A robot's plastic wall, 4 mm thick, ends at an upright seam. Beyond the seam, a removable panel of the same thickness carries the curve on. This piece joins the two from behind: it stays on the wall, and the panel comes off it whenever the battery is serviced.

Take the seam as datum, with heights from the floor. The inner faces are curved R476 about an upright axis. The panel has two 4.5 mm holes for M4 × 10 button-head screws, 10 mm from the seam, at heights 72 and 212. Behind the wall, within 24 mm of the seam, there is 10 mm of room between heights 50 and 235.

The panel weighs 0.22 kg; allow for a 50 N pull by hand. There is a seam at each side of the panel, so 400 pieces a year are needed, half of them for the opposite hand.

The piece is a strip 40 mm wide, centred on the seam: 20 mm to bond behind the wall, and 20 mm behind the panel. It is 180 mm high, from 52 to 232, so it backs most of the seam and keeps both edges in line.

Its front is curved R475.9, which leaves 0.1 mm for adhesive. A curved face, two holes and 400 a year suit printing. It is printed in PETG, lying on its flat back.

Plastic threads would wear with repeated opening, so two 5 mm holes take brass M4 inserts, 6 mm long. The strip is 8 mm thick to hold them. A 10 mm screw spends 4 mm in the panel and the rest in the brass.

The holes lie 70 mm above and below the middle. Turned end for end, the same strip fits the other seam.

CAD program (build123d, mm):

```python
"""Seam strip. Half of it is bonded behind the wall's end; the rear panel is screwed to the other half.

x = 0 at the seam, with the panel toward +x; y = 0 at the strip's middle, 142 mm above the floor; z points out of the robot.
"""

import math
from build123d import *

REAR_BOW = 480
SHELL_T = 4
GLUE = 0.1
INSERT_D = 5
STRIP_L, STRIP_T, STRIP_Z, STRIP_TOP, STRIP_HOLE_RUN, STRIP_HOLE_END = 40, 8, 52, 232, 10, 20
DOWN = (0, 0, -1)
BACK = (0, 1, 0)
HIGH = (Align.CENTER, Align.CENTER, Align.MAX)
STRIP_H = STRIP_TOP - STRIP_Z


def bowed(bow):
    """All that lies inside a bonding face: z = 0 at its crown, y up."""
    radius = bow - SHELL_T - GLUE
    return Solid.make_cylinder(radius, 1000, Plane((0, -500, -radius), DOWN, BACK))


radius = REAR_BOW - SHELL_T - GLUE
with BuildPart() as strip:
    Box(STRIP_L, STRIP_H, STRIP_T, align=HIGH)
    add(bowed(REAR_BOW), mode=Mode.INTERSECT)
    with Locations(Pos(0, 0, -radius) * Rot(0, math.degrees(STRIP_HOLE_RUN / REAR_BOW), 0)):
        with Locations(*[(0, side * (STRIP_H / 2 - STRIP_HOLE_END), radius) for side in (1, -1)]):
            Hole(INSERT_D / 2)

result = strip.part
```
